- Job: the visible face of an outdoor charging control box. It covers the lid's front and holds down two clear panes that lie flush in the lid beneath it.
- Datum: x from the box's middle, y back from its front wall, in mm.
- Recess in the lid: 0.5 deep, with corners at (±36.0, 18.8), (±72.1, 20.8), (±92.7, 69.0), (±83.1, 85.2) and (±40.0, 90.7). The first and last pairs are rounded to 200, the others to 2.2.
- Display pane: 20 x 44, long side along y, centred at (31.5, 54). The lid's window under it is 15 x 39.
- Lamp pane: 44 x 20, long side along x, centred at (-39.5, 59). Four lamps shine through it at x = -56, -45, -34 and -23, y = 59.
- Two round 12 mm keys rise flush through the face at (5, 44) and (5, 64).
- Rain, sun, -30 to 40 °C.
- 30,000 a year.

The panel has to lie flush and keep the panes in, so it is 0.5 mm adhesive polyester film, as thick as the recess is deep. It is cut on a steel-rule die. The outline stays 0.2 mm inside the recess all round, so it drops in without riding up the edge.

The display opening is 15 x 39 mm, the same as the lid's window. That leaves the film lapping 2.5 mm over every edge of the pane. Over the lamps only four 3.4 mm holes are open, and the film covers the rest of that pane.

One 16 x 39 mm opening serves both keys. It leaves 2 mm beside them, so the film cannot rub on a moving key. The narrowest strip between openings is 7.6 mm, between the lamps, which a rule die cuts cleanly.

The model, in FreeCAD:

```python
"""Face panel."""

import math

import FreeCAD as App
import Part
from FreeCAD import Vector


def mirrored(half):
    return [*half, *((-x, y, r) for x, y, r in reversed(half))]


PANEL = mirrored([(36, 19, 200), (72, 21, 2), (92.5, 69, 2), (83, 85, 2), (40, 90.5, 200)])
PANEL_T = 0.5
WINDOW_AT, WINDOW = (31.5, 54), (15, 39)
KEYS = [(5, 44), (5, 64)]
KEY_D = 12
LAMPS = [(-56 + 11 * k, 59) for k in range(4)]
LAMP_D = 3


def outline(corners):
    """The face inside counter-clockwise corners (x, y, radius)."""
    arcs = []
    for before, (x, y, r), after in zip(corners[-1:] + corners, corners, corners[1:] + corners):
        point = Vector(x, y, 0)
        a = Vector(before[0] - x, before[1] - y, 0).normalize()
        b = Vector(after[0] - x, after[1] - y, 0).normalize()
        half = a.getAngle(b) / 2
        length = r / math.tan(half)
        middle = point + (a + b).normalize() * (r / math.sin(half) - r)
        arcs.append((point + a * length, middle, point + b * length))
    edges = []
    for arc, following in zip(arcs, arcs[1:] + arcs[:1]):
        edges.append(Part.Arc(*arc).toShape())
        edges.append(Part.LineSegment(arc[2], following[0]).toShape())
    return Part.Face(Part.Wire(edges))


def rounded_rectangle(x, y, width, height, r):
    """The face of a rectangle centred on (x, y), with rounded corners."""
    w, h = width / 2, height / 2
    return outline([(x - w, y - h, r), (x + w, y - h, r), (x + w, y + h, r), (x - w, y + h, r)])


up = Vector(0, 0, PANEL_T)
openings = [
    rounded_rectangle(*WINDOW_AT, *WINDOW, 1).extrude(up),
    rounded_rectangle(KEYS[0][0], WINDOW_AT[1], KEY_D + 4, WINDOW[1], 4).extrude(up),
]
for x, y in LAMPS:
    openings.append(Part.makeCylinder(LAMP_D / 2 + 0.2, PANEL_T, Vector(x, y, 0)))

panel = outline(PANEL).extrude(up).cut(openings)

result = panel
Part.show(result)
```
